On a rover's deck, a drum-shaped tool of 204 mm diameter and up to 4 kg is parked with its axis level, its base held by magnets against an upright round plate of 244 mm. The magnets only pull it against the plate, so something on the plate's face, concentric with the drum, must carry its weight and guide a robot arm that puts it back along the axis; the plate is 8 mm thick and has three 4.5 mm holes on a 224 mm circle, one of them straight up. Three are needed a year, for use in dry dust.

A drum lying on its side wants a round seat, so the rim is a plain turned ring of 6061-T6. Its bore is 204.6 mm: 0.3 mm of play all round, which lets some dust by without jamming.

It is 10 mm deep. Weight alone is 4 × 9.81 = 39 N, so depth is set by the screws and not by strength: M4 screws through the 8 mm plate find up to 10 mm of thread. The three threads go right through, which makes them simple to tap and lets a screw push dust out ahead of it.

The outside matches the plate's 244 mm. That leaves a wall of 19.7 mm, with the threads near its middle. All edges have a 2 mm chamfer; the one at the mouth leads the drum in when the arm arrives up to 2 mm off centre.

The part in CadQuery (millimetres):

```python
"""Holder rim. Its back lies on the plate at z = 0, the drum comes in from +Z, and +Y is up."""

import cadquery as cq

FULL_RING_D = 244
CANISTER_D = 204

rim = (
    cq.Workplane("XY")
    .circle(FULL_RING_D / 2)
    .circle((CANISTER_D + 0.6) / 2)
    .extrude(10)
    .edges("%CIRCLE")
    .chamfer(2)
    .faces(">Z")
    .workplane(origin=(0, 0, 0))
    .polarArray(224 / 2, 90, 360, 3)
    .hole(4)
)

result = rim
```
